- Drives a small gripper's linkage, up and down in a 20 mm bore, stroke 15.2 mm.
- Datum: the bore's floor, where it lands when the jaws shut empty; with a part gripped it stops about 1.7 mm higher.
- Air at 3 to 8 bar; the lower inlet is a 0.8 mm hole in the bore wall, centred 0.6 mm up.
- Rod: its 12 mm collar seats at 8.5 mm. Below it a spigot of 4.97 mm reaches down 4.7 mm, with an M3 thread in its end; it is set in retaining compound. Pull 229 N at most.
- Ring magnet 15 × 10 × 2 mm just under the collar; it is brittle and must not be clamped.
- Seal: O-ring 17 × 1.5 mm. Guide band: 1.5 mm wide, 1 mm thick.
- With the piston raised, the cover's rim can be as low as 21.7 mm; inside 16 mm diameter there is more room.
- 800 a year.

All features are round, so the piston is turned, in 6061-T6: light, and no screen for the magnet.

The body is 19.6 mm across, so only band and seal touch the bore. The seal groove is 1.3 mm deep to the bore and squeezes the 1.5 mm cord by 13 %. The band's groove lies above it.

A foot 12 mm wide and 0.4 mm high lands on the floor and keeps a gap open, so air from the low inlet gets under the piston.

On top, a boss of 9.9 mm centres the magnet. It is 2.1 mm high against the magnet's 2 mm, so the collar bears on aluminium and not on the magnet. The seat is 43 mm²; an M3 screw preloaded to about 2.2 kN puts 50 MPa on it, and the 229 N pull cannot part the joint. The screw comes from below, its head sunk 0.2 mm so that it never lands. Its hole joins the chambers above and below the piston; the retaining compound round the spigot shuts it.

The rim is 6.4 mm high, which clears the cover by 0.1 mm at the least.

The model, in FreeCAD:

```python
"""Piston."""

import FreeCAD as App
import Part
from FreeCAD import Vector

EDGE = 0.3  # broken edges and lead-ins
BORE = 20
SUNK_HOLE = 3.4
SUNK_HEAD = 6.72
PISTON_D, PISTON_RIM = BORE - 0.4, 6.4  # only the guide band and the seal touch the bore
FOOT_D, FOOT_H = 12, 0.4  # lands on the bore's floor and lets the air under the piston
SEAL_GROOVE_W = 2
SEAL_GROOVE_DEPTH = 1.3
PISTON_GROOVE_Z, BAND_GROOVE_Z = 1.2, 4
BAND_W = 1.5
BAND_T = 1
BAND_SEAT, BAND_GROOVE_W = BORE - 2 * BAND_T - 0.05, BAND_W + 0.1
MAGNET_BORE = 10
MAGNET_T = 2
MAGNET_SEAT, MAGNET_ROOM = MAGNET_BORE - 0.1, MAGNET_T + 0.1  # the rod's collar bears on the piston, clear of the brittle magnet
PISTON_H = PISTON_RIM + MAGNET_ROOM
SPIGOT_D = 5
PISTON_PILOT = 5
PISTON_SCREW_SUNK = 0.2


def lead_in(d, z, lead):
    return Part.makeCone(d / 2 - lead, d / 2 + lead, 2 * lead, Vector(0, 0, z - 2 * lead))


def chamfered(d, z, depth, lead):
    """A flat-bottomed or through hole with a lead-in at its mouth."""
    hole = Part.makeCylinder(d / 2, depth, Vector(0, 0, z - depth))
    return hole.fuse(lead_in(d, z, lead))


def ring_groove(inner_d, outer_d, z, width):
    base = Vector(0, 0, z)
    return Part.makeCylinder(outer_d / 2, width, base).cut(Part.makeCylinder(inner_d / 2, width, base))


rim = Part.makeCylinder(PISTON_D / 2, PISTON_RIM - FOOT_H, Vector(0, 0, FOOT_H))
rim = rim.makeChamfer(EDGE, [e for e in rim.Edges if isinstance(e.Curve, Part.Circle)])
foot = Part.makeCylinder(FOOT_D / 2, FOOT_H)
seat = Part.makeCylinder(MAGNET_SEAT / 2, MAGNET_ROOM, Vector(0, 0, PISTON_RIM))
seat = seat.makeChamfer(EDGE, [e for e in seat.Edges if e.BoundBox.ZMin > PISTON_H - 0.01])
piston = rim.multiFuse([foot, seat]).removeSplitter()

piston = piston.cut(chamfered(SPIGOT_D, PISTON_H, PISTON_PILOT, EDGE))
piston = piston.cut(ring_groove(BORE - 2 * SEAL_GROOVE_DEPTH, BORE, PISTON_GROOVE_Z, SEAL_GROOVE_W))
piston = piston.cut(ring_groove(BAND_SEAT, BORE, BAND_GROOVE_Z, BAND_GROOVE_W))

# 90 degree countersink, entered from below
sink_r = SUNK_HEAD / 2 + PISTON_SCREW_SUNK
piston = piston.cut(Part.makeCylinder(SUNK_HOLE / 2, PISTON_H))
piston = piston.cut(Part.makeCone(sink_r, 0, sink_r))

result = piston.removeSplitter()
Part.show(result)
```
